A solar toy needs a 198 to 1 spur train in four equal stages, and this gear is the repeated link: a wheel driven by one pinion, with a pinion that drives the next wheel. Three identical ones sit on two fixed steel pins, 1.0 mm across, and turn freely.

Meshing shafts are 7.6 mm apart. The motor's pinion has 8 teeth of module 0.4 with a profile shift of +0.45, and the last wheel has 30 with a shift of -0.45, 1.3 mm wide. Successive wheels step along the pins by 1.85 mm. Two of these gears share a pin end to end, 3.7 mm apart, and must not rub on each other's teeth.

The fastest turns at 2,670 rpm. The slowest carries 1.1 N on its pinion's teeth when the motor stalls. Power is scarce, so friction matters, and nobody will oil it. We need 300,000 a year.

It runs dry on steel, so it is acetal, and at 300,000 a year it is moulded in one piece. Stages of 3.75 with 7.6 mm centres fix 30 and 8 teeth at module 0.4.

Eight teeth would be undercut, so the pinion has a profile shift of +0.45 and the wheel -0.45, which leaves the centres alone. At stall, 1.1 N at the tip of a pinion tooth 0.84 mm high and 0.61 mm thick gives 6 x 1.1 x 0.84 / (1.3 x 0.61²) = 11 MPa, which acetal carries easily.

The wheel is 1.2 mm wide. The pinion is 2.1 mm long, so that it covers the next wheel. A thrust hub, 2.2 mm across and 0.3 mm high, lies inside the 2.56 mm root circle of the neighbour's pinion, so gears on one pin touch only near the axis. The length of 3.6 mm leaves 0.1 mm between the two gears on one pin. The bore is 1.1 mm. The gate sits in a dimple in the wheel's back, so its scar can't rub.

The model, in CadQuery:

```python
"""Cluster gear. It runs on a thrust hub that lies inside the roots of the next pinion's teeth."""

import math
import cadquery as cq

GAP = 0.1  # running play of the bore on its pin, on the diameter
LEAD = 0.3  # lead-in chamfers
MODULE, PINION_TEETH, WHEEL_TEETH = 0.4, 8, 30
SHIFT, BACKLASH = 0.45, 0.08
PINION_FORM, WHEEL_FORM = (PINION_TEETH, SHIFT, 0.85), (WHEEL_TEETH, -SHIFT, 1.0)  # teeth, shift, addendum
WHEEL_W, PINION_W, THRUST, THRUST_D = 1.2, 2.1, 0.3, 2.2
GATE_R, DIMPLE_D, DIMPLE_DEPTH = 3.5, 2.0, 0.35
PIN_D = 1.0


def polar(length, angle):
    return (length * math.cos(math.radians(angle)), length * math.sin(math.radians(angle)))


def socket(diameter, depth, z, lead=LEAD):
    """The room of a hole along Z with a lead-in at its mouth."""
    r = diameter / 2
    return (
        cq.Workplane("XZ", origin=(0, 0, z))
        .polyline([(0, 0), (r + lead, 0), (r, lead), (r, depth), (0, depth)])
        .close()
        .revolve(360, (0, 0), (0, 1))
    )


def teeth(count, shift, addendum, z=0.0):
    """Involute teeth of 20 degrees; one tooth lies on X."""
    pressure, pitch = math.radians(20), MODULE * count / 2
    base, tip, root = pitch * math.cos(pressure), pitch + MODULE * (addendum + shift), pitch - MODULE * (1.25 - shift)
    involute = lambda a: math.tan(a) - a
    thickness = MODULE * (math.pi / 2 + 2 * shift * math.tan(pressure)) - BACKLASH / 2
    half = lambda r: math.degrees(thickness / (2 * pitch) + involute(pressure) - involute(math.acos(min(base / r, 1))))
    middle = base + 0.4 * (tip - base)
    sketch = cq.Workplane("XY", origin=(0, 0, z)).moveTo(*polar(root, -half(base)))
    for k in range(count):
        at = 360 * k / count
        sketch = (
            sketch.lineTo(*polar(base, at - half(base)))
            .threePointArc(polar(middle, at - half(middle)), polar(tip, at - half(tip)))
            .threePointArc(polar(tip, at), polar(tip, at + half(tip)))
            .threePointArc(polar(middle, at + half(middle)), polar(base, at + half(base)))
            .lineTo(*polar(root, at + half(base)))
            .threePointArc(polar(root, at + 180 / count), polar(root, at + 360 / count - half(base)))
        )
    return sketch.close()


def gate_dimple():
    """The gate's scar lies sunk in the wheel's back, outside the pinion of the next gear."""
    return cq.Workplane("XY", origin=(GATE_R, 0, 0)).circle(DIMPLE_D / 2).extrude(DIMPLE_DEPTH, taper=20)


result = (
    teeth(*WHEEL_FORM)
    .extrude(WHEEL_W)
    .union(teeth(*PINION_FORM, z=WHEEL_W).extrude(PINION_W))
    .union(cq.Workplane("XY").circle(THRUST_D / 2).extrude(-THRUST))
    .cut(gate_dimple())
    .cut(socket(PIN_D + GAP, THRUST + WHEEL_W + PINION_W, -THRUST, LEAD / 2))
)
```
